The bottom panel of a 50 kg spraying drone's centre frame ties two crossbeams, the legs and the tail together. Datum: rotor centre, x starboard, y forward, mm.
- Crossbeams, M4: (±131, 176), (±73, 257.5), (±131, 114), (±40, 50).
- Rear leg beam, M4: (±40, -237). Tail, 4.2 mm screws: (±80, -268).
- Legs, M5 into the beams: (±101, 258), (±101, -237); M5 threads needed at (±101, 210), (±101, -189).
- M4 threads needed: (±106.2, 15), (±106.2, 44), (±84, 158), (±52, 140), (±52, 186).
- Circuit board, 8 mm below the panel, M3: (±63, 144), (±63, 172).
- Rubber mounts for 9.5 mm holes in 2 mm sheet: (-72, 58.5), (26, 58.5). A 26 mm socket rises at (0, 71.5).
- Tank and battery pass down through 181 mm of width, y 15 to -221.
- Hoses rise at x -70 to 100, y 85 to 105; a cable with a 24 mm grommet at (0, 232).
- Hard landing: 370 N a leg. Wet with pesticide. 4,000 a year.

Everything here lies in one plane, so a flat sheet does the job. The rubber mounts fix it at 2 mm. I take 7075-T6 because the large opening leaves only narrow strips to carry the leg and tail loads, and anodise it against the spray.

Laser cutting suits some forty holes and openings at 4,000 a year, with no die to pay for.

One opening serves both tank and battery, 185 mm wide with 8 mm corners. Beside it the plate keeps a strip of 27.5 mm at its waist, x = 120. It widens to x = 150 in front and 148 behind, where the legs bolt on. Two millimetres is too thin for a useful thread, so the threaded points get holes for clinch nuts: 6.4 mm for M5 and 5.4 mm for M4. The board's standoffs press into 4.2 mm holes. 7075-T6 has a hardness of about 87 HRB, and ordinary steel clinch nuts and standoffs only grip in sheet up to about 80. Both must therefore be the hardened stainless kind made for stainless sheet, which takes the same holes. The hoses share one slot, 184 × 32 mm.

The model, in CadQuery:

```python
"""Floor plate."""

import math
import cadquery as cq


def cos(angle):
    return math.cos(math.radians(angle))


def tan(angle):
    return math.tan(math.radians(angle))


def both(half):
    """The whole outline from its half at +x."""
    return half + [(-x, y) for x, y in reversed(half) if x]


def twin(half):
    """The whole outline from its half at +y."""
    return half + [(x, -y) for x, y in reversed(half) if y]


def rect(x0, x1, y0, y1):
    return [(x0, y0), (x1, y0), (x1, y1), (x0, y1)]


SIDES = (1, -1)
FLOOR = -40
PLATE = 2
FRONT_POSTS, REAR_POSTS = both([(131, 176), (73, 257.5)]), both([(131, 114), (40, 50)])
PORT_D = 24
FLOOR_PLAN = both([(74, 266), (118, 297), (150, 297), (150, 255), (137, 200), (137, 84), (120, 30), (120, -150), (138, -172), (148, -245), (148, -276), (66, -280), (56, -262)])
WELL = both([(64, 18), (92.5, -10), (92.5, -205), (75, -222.5)])
HOSE_SLOT, PAYLOAD_PORT = (-76, 108, 78, 110), (0, 232)
FLOAT_HOLE = 9.5
CARRIER_SCREWS = [(52, 140), (-52, 140), (52, 186), (-52, 186)]
SKID_X = 222
SKID_Z = -277
LEAN = 22
LUG_Y = (274, -253)
LUG_SCREWS = [(-26, -16), (-26, -64)]
BELLY = FLOOR - PLATE
LUG_X = SKID_X - (BELLY - SKID_Z) * tan(LEAN)
LUG_BOLTS, LUG_NUTS = ([(s * (LUG_X + x), y0 + e * y) for s in SIDES for y0, e in zip(LUG_Y, SIDES)] for x, y in LUG_SCREWS)  # into the beams; into the floor's nuts
PUMP_Y = 71
TUBE_Z = 15
JOG_R = 17
JOG = 55
RAIL_Y = PUMP_Y + TUBE_Z - 2 * JOG_R * (1 - cos(JOG))
RAIL_SCREWS = [(-72, RAIL_Y - 13), (26, RAIL_Y - 13)]
BRACKET_SCREWS = both([(106.2, 15), (106.2, 44)])
SPRAY_AT = (0, 158, -50)
SPRAY_SCREWS = both(twin([(63, 14)]))
TRAY_SCREWS = both([(84, 158)])


def outline(points, r):
    """A plate of the polygon, its corners rounded."""
    return cq.Workplane("XY", origin=(0, 0, BELLY)).polyline(points).close().extrude(PLATE).edges("|Z").fillet(r)


CLINCH = {4: (5.4, 7.9, 2), 5: (6.4, 8.7, 2)}  # hole, body, height
SPRAY_POSTS = [(SPRAY_AT[0] + x, SPRAY_AT[1] + y) for x, y in SPRAY_SCREWS]
TAIL_FEET, LEG_BEAM_Y = both([(80, -268)]), LUG_BOLTS[1][1]
LEG_BEAM_SCREWS = both([(40, LEG_BEAM_Y)])

holes = {4.5: FRONT_POSTS + REAR_POSTS + TAIL_FEET + LEG_BEAM_SCREWS, 5.5: LUG_BOLTS, FLOAT_HOLE: RAIL_SCREWS, CLINCH[5][0]: LUG_NUTS, CLINCH[4][0]: BRACKET_SCREWS + TRAY_SCREWS + CARRIER_SCREWS,
         4.2: SPRAY_POSTS, PORT_D: [PAYLOAD_PORT], 30: [(0, RAIL_Y)]}

result = outline(FLOOR_PLAN, 5).cut(outline(WELL, 8)).cut(outline(rect(*HOSE_SLOT), 8))
for d, places in holes.items():
    result = result.cut(cq.Workplane("XY", origin=(0, 0, BELLY)).pushPoints(places).circle(d / 2).extrude(PLATE))
```
